An upright stiffener for a kiosk's rear door, which is a 2 mm aluminium sheet, 571 x 771 mm.
- It stands between two level rails, 15 mm square, with 719.5 mm clear between them. It is joined to both rails and to the sheet.
- One stands near the hinge, one toward the lock side.
- Room: 20 mm deep from the sheet's inner face.
- Load: 100 N, square to the door, halfway between the rails.
- The door hangs on its hinge all day, so keep it light.
- It is painted with the door.
- 200 a year.

A straight length of square tube does this job, sawn to 719.5 mm with no other work. It is 6063-T6, which welds to the aluminium door and comes as stock tube.

At 15 x 15 mm it is flush with the rails and uses 15 of the 20 mm of room. The wall is 1.5 mm. Taken alone between the rails, the stile sees 100 x 719.5 / 4 = 18,000 N·mm. Over a section modulus of 332 mm³ that is 54 MPa, below the roughly 65 MPa at which 6063 yields beside a weld. It would bend about 4.5 mm; the sheet welded to it reduces that.

Solid bar of the same size would be 1.7 times as stiff but 2.8 times as heavy, so tube is the better use of weight.

CAD program (build123d, mm):

```python
"""Door stile."""

from build123d import *

SHEET = 2
FOOT_T = 6
FOOT_PLATE_T = 5
PAD_H = 4
LEG_FREE = 230
FOOT_TOP = PAD_H + FOOT_PLATE_T + FOOT_T
HEIGHT = 800
BOTTOM = FOOT_TOP + LEG_FREE
TOP = BOTTOM + HEIGHT
TUBE = 15
TUBE_WALL = 1.5
RAIL_LOW = 26
STAY_PIN = (8, 10)
SEAT_T = 20
STAY_Z = TOP - SHEET - SEAT_T - STAY_PIN[1]
RAIL_ZS = (BOTTOM + RAIL_LOW, STAY_Z - TUBE / 2)
STILE_L = RAIL_ZS[1] - RAIL_ZS[0] - TUBE

with BuildPart() as stile:
    with BuildSketch():
        Rectangle(TUBE, TUBE)
        Rectangle(TUBE - 2 * TUBE_WALL, TUBE - 2 * TUBE_WALL, mode=Mode.SUBTRACT)
    extrude(amount=STILE_L / 2, both=True)

result = stile.part
```
